Behind the front cover of a floor robot, one part holds a depth camera and, on its rear side, a small ranging controller.

- Datum: top of the floor plate, on the line through two M4 threads at x = ±53 mm; y runs to the rear.
- Camera: 90 × 25 × 25 mm, 75 g, looking forward and 20° up. The centre of its back is at y = 20.1, height 77.9. Two M3 threads in the back, at x = ±22.5.
- Controller: 70 g, with a flat upright back at y = 15.5. M3 screws at x = ±48, height 34, driven from the rear.
- Room: x = ±66 between two floor sensors; the cover's inner face is at y = −13.
- The camera's aim must survive 10 mm sills.
- 1,200 a year.

Both devices weigh only 145 g together, so screw threads settle the thickness, not strength. In 3 mm DC01 steel an M3 thread gets six turns, enough to hold the controller without loose nuts.

One strip, 120 mm wide, is laser-cut and bent twice. A foot runs forward under the camera, where its two screws can be reached from above before the cover goes on. The upright part carries the controller. Above it, the strip leans back 20° and gives the camera a flat seat at its angle, so nothing needs adjusting.

The camera screws pass through 3.4 mm clearance holes from behind. The M4 foot holes are 4.5 mm. Zinc plating follows bending and tapping.

The model, in FreeCAD:

```python
"""Camera bracket, in the robot's coordinates: the brief's datum lies at y = -263.8, z = 36."""

import math
import FreeCAD as App
import Part
from FreeCAD import Vector

BASE = 560
WALL = 3
SWELL = 0.1  # room on the free side of a formed wall
EYE_LOW = 109
EYE_TILT = 20
EYE_Z = 124
FLOOR_TOP = 36
CLEAR = {3: 3.4, 4: 4.5, 5: 5.5, 6: 6.6}
BRACKET_T, EYE_BRACKET_W, EYE_BRACKET_SCREW_X = 3, 120, 53
DEPTH_CAMERA, DEPTH_SCREW_X, DEPTH_GAP = (90, 25, 25), 22.5, 1.5
SONAR_BOX_Z = 70
SONAR_BOX_SCREW_X = 48
X = Vector(1, 0, 0)
Y = Vector(0, 1, 0)
Z = Vector(0, 0, 1)


def tan(degrees):
    return math.tan(math.radians(degrees))


BEZEL_Y = -BASE / 2 + WALL + SWELL
EYE = App.Placement(Vector(0, BEZEL_Y + (EYE_Z - EYE_LOW) * tan(EYE_TILT), EYE_Z), App.Rotation(X, 90 - EYE_TILT))
EYE_BACK = EYE * App.Placement(Vector(0, 0, -WALL - DEPTH_GAP - DEPTH_CAMERA[2]), App.Rotation())
EYE_KNEE = EYE_BACK.multVec(Vector(0, -22, -BRACKET_T / 2))
EYE_BRACKET_SCREWS = [(x, EYE_KNEE.y - 14) for x in (-EYE_BRACKET_SCREW_X, EYE_BRACKET_SCREW_X)]


def bored(at, way, d, depth):
    """A drill of diameter d that reaches depth to both sides of at."""
    return Part.makeCylinder(d / 2, 2 * depth, at - way * depth, way)


def folded(line, t):
    """The section of sheet t thick along a middle line, with an inside radius of t."""
    radius = 1.5 * t
    ways = [(q - p).normalize() for p, q in zip(line, line[1:])]
    sides = []
    ends = []
    for side in (-t / 2, t / 2):
        edges = []
        start = line[0] + X.cross(ways[0]) * side
        last = start
        for p, a, b in zip(line[1:-1], ways, ways[1:]):
            half = a.getAngle(b) / 2
            reach = radius * math.tan(half)
            inward = (b - a).normalize()
            along = (a + b).normalize()
            bend_start = p - a * reach + X.cross(a) * side
            bend_middle = p + inward * (radius / math.cos(half) - radius) + X.cross(along) * side
            bend_end = p + b * reach + X.cross(b) * side
            edges.append(Part.LineSegment(last, bend_start).toShape())
            edges.append(Part.Arc(bend_start, bend_middle, bend_end).toShape())
            last = bend_end
        end = line[-1] + X.cross(ways[-1]) * side
        edges.append(Part.LineSegment(last, end).toShape())
        sides.append(edges)
        ends.append((start, end))
    start_cap, end_cap = [Part.LineSegment(p, q).toShape() for p, q in zip(*ends)]
    return Part.Face(Part.Wire(sides[0] + [end_cap] + sides[1][::-1] + [start_cap]))


EYE_LINE = [
    Vector(0, EYE_KNEE.y - 20, FLOOR_TOP + BRACKET_T / 2),
    Vector(0, EYE_KNEE.y, FLOOR_TOP + BRACKET_T / 2),
    EYE_KNEE,
    EYE_BACK.multVec(Vector(0, 12, -BRACKET_T / 2)),
]

section = folded(EYE_LINE, BRACKET_T).translated(Vector(-EYE_BRACKET_W / 2, 0, 0))
bracket = section.extrude(Vector(EYE_BRACKET_W, 0, 0))

holes = [bored(Vector(x, y, FLOOR_TOP), Z, CLEAR[4], 4) for x, y in EYE_BRACKET_SCREWS]
for s in (-1, 1):
    holes.append(bored(EYE_BACK.multVec(Vector(s * DEPTH_SCREW_X, 0, 0)), EYE_BACK.Rotation.multVec(Z), CLEAR[3], 4))
    holes.append(bored(Vector(s * SONAR_BOX_SCREW_X, EYE_KNEE.y, SONAR_BOX_Z), Y, 3, 4))

result = bracket.cut(holes)
Part.show(result)
```
